Datum: disc axis, glass at z = 0, in mm.

- Turns a pad ring on the glass and lets air up from the pad into the housing.
- Shaft: Ø8, flats 5.5 apart from z 10.5 to 20.6; M3 screw from below with a Ø7 washer.
- Pad ring: bore radius 51.1, z 4 to 14.5. Every 60° it has a keyway 3.8 wide, out to radius 52, with a small clip on either side: radius 50.5, underside z 8. It is pushed on from below and pulled off by hand.
- Seal: a rubber lip rubs at radius 45 to 46, at z 16.5.
- Air ducts in the housing above lie between radius 31 and 39.
- Housing: underside at z 20, at the seal's root z 17.7. Round the shaft it has a hole of radius 6.8, up to z 21.2.
- Pad: its cloth reaches up to z 4 under the disc. Its elastic lies on the pad ring, from radius 57.4 outward.
- Torque 0.95 N m running, 1.95 N m peak, at 70 rpm, wet.
- Yearly need: 120,000.

Acetal is springy enough for snaps, slides well under the seal and ignores water, so one moulding does the whole job.

A 2 mm flange reaches from radius 39 to 56. The pad ring bears under it and the seal rubs on top. Inside the flange the disc is open but for the hub, 12 vanes and a thin ring, so air rises freely to the ducts.

Two keys turn the pad ring. Four tongues, about 12 mm wide along the rim and 1.1 mm thick, hold it: their beads stand at radius 50.9, 0.4 mm past the clips. Over about 7 mm of length that bends them by 1.5 x 1.1 x 0.4 / 7² = 1.3% strain. Two slides form the tongues above their beads.

The hub grips the flats over about 9 mm, which puts some 19 MPa on their edges at running torque. The screw's head sits in a recess, clear of the pad.

The model, in build123d:

```python
"""Vaned disc."""

from math import radians, tan
from build123d import *

WALL = 2.0
DRAFT = 0.7
SIDES = (Rot(0, 0, 0), Rot(0, 0, 180))
DUCT_R = 40
BIG_BEARING = (8, 16, 5, 10.6)  # the shaft's bearing, 688-2RS; only its bore, the shaft's diameter, is used here
SHAFT_Z = 10.5
DISC_FLATS = 5.5
DISC_FLATS_Z = 20.6
PAD_H = 18.5
CLOTH = 4
RING_BORE_R = 51.1
RING_TOP = PAD_H - CLOTH
DISC_R, DISC_Z, FLANGE_R, VANES = 50.25, 5, 56, 12
BEAD_R = 50.9
BEAD_Z = 8
TONGUE_X, TONGUE_T, SLIT = (20, 30.2), 1.1, 1.2  # four snap tongues: the ring goes on with 30 N and off with 50 N


def drafted(plan, z0, z1, angle=DRAFT):
    """The plan at z0, drawn to z1 and narrowing on the way; a negative angle widens it."""
    way, solids = Vector(0, 0, 1 if z1 > z0 else -1), []
    for face in plan.faces():
        solid = Solid.extrude(Pos(0, 0, z0) * face, way * abs(z1 - z0))
        sides = [f for f in solid.faces() if abs(f.normal_at().Z) < 0.5]
        solids.append(solid.draft(sides, Plane((0, 0, z0), z_dir=way), angle) if angle else solid)
    return Part(solids)


def section(*points):
    """A face in the XZ plane through (x, z) corners."""
    return Face(Wire.make_polygon([(x, 0, z) for x, z in points]))


def turned(*points):
    """A body of revolution about z through (radius, z) corners."""
    return Solid.revolve(section(*points), 360, Axis.Z)


def post(d, z0, z1, angle=DRAFT):
    """A round post of diameter d at z0 that widens toward z1."""
    return turned((0, z0), (d / 2, z0), (d / 2 + abs(z1 - z0) * tan(radians(angle)), z1), (0, z1))


def rect(x0, x1, y0, y1, radius=0):
    face = Face(Wire.make_polygon([(x0, y0), (x1, y0), (x1, y1), (x0, y1)]))
    return face.fillet_2d(radius, face.vertices()) if radius else face


def flats(d, across):
    with BuildSketch(Plane.XY) as plan:
        Circle(d / 2)
        Rectangle(across, d + 1, mode=Mode.INTERSECT)
    return plan.sketch


top, hub, hub_top = RING_TOP + WALL, 6.3, DISC_FLATS_Z - 0.2
(x0, x1), back = TONGUE_X, DISC_R - TONGUE_T
tongue = turned((back, DISC_Z), (DISC_R - 0.3, DISC_Z), (BEAD_R, BEAD_Z - 1.2), (BEAD_R, BEAD_Z - 0.6), (DISC_R, BEAD_Z + 0.2), (DISC_R + 0.08, RING_TOP), (back - 0.12, RING_TOP))
with BuildPart() as disc:
    revolve(section(
        (DISC_R - 1.8, DISC_Z), (DISC_R - 0.5, DISC_Z), (DISC_R - 0.03, DISC_Z + 0.8), (DISC_R + 0.08, RING_TOP),
        (FLANGE_R, RING_TOP), (FLANGE_R, top), (DUCT_R - 1, top), (DUCT_R - 1, RING_TOP), (DISC_R - 1.95, RING_TOP)), Axis.Z)
    for side in SIDES:
        for way in (-1, 1):
            strip = lambda grow: rect(*sorted((way * (x0 - grow), way * (x1 + grow))), 30, 60)
            add(side * drafted(strip(SLIT), RING_TOP, DISC_Z - 1, -DRAFT), mode=Mode.SUBTRACT)
            add(side * (drafted(strip(0), RING_TOP, DISC_Z - 1) & tongue))
    revolve(section((0, DISC_Z), (hub - 0.12, DISC_Z), (hub, RING_TOP), (hub - 0.06, hub_top), (0, hub_top)), Axis.Z)
    revolve(section((25.1, DISC_Z), (26.3, DISC_Z), (26.4, RING_TOP), (25, RING_TOP)), Axis.Z)
    with PolarLocations(0, VANES, 15):
        add(drafted(rect(hub - 1, DISC_R - 1, -0.8, 0.8), RING_TOP, DISC_Z))
    with PolarLocations(0, 2):  # keys that turn the ring
        add(drafted(rect(DISC_R - 1, RING_BORE_R + 0.8, -1.8, 1.8), RING_TOP, DISC_Z))
    add(drafted(flats(BIG_BEARING[0] + 0.1, DISC_FLATS + 0.1), SHAFT_Z, hub_top, 0), mode=Mode.SUBTRACT)
    add(drafted(flats(BIG_BEARING[0] + 0.9, DISC_FLATS + 0.9), hub_top, hub_top - 0.4, 45), mode=Mode.SUBTRACT)
    add(post(8, SHAFT_Z - WALL, DISC_Z), mode=Mode.SUBTRACT)
    add(post(3.4, SHAFT_Z, DISC_Z, 0), mode=Mode.SUBTRACT)

result = disc.part
```
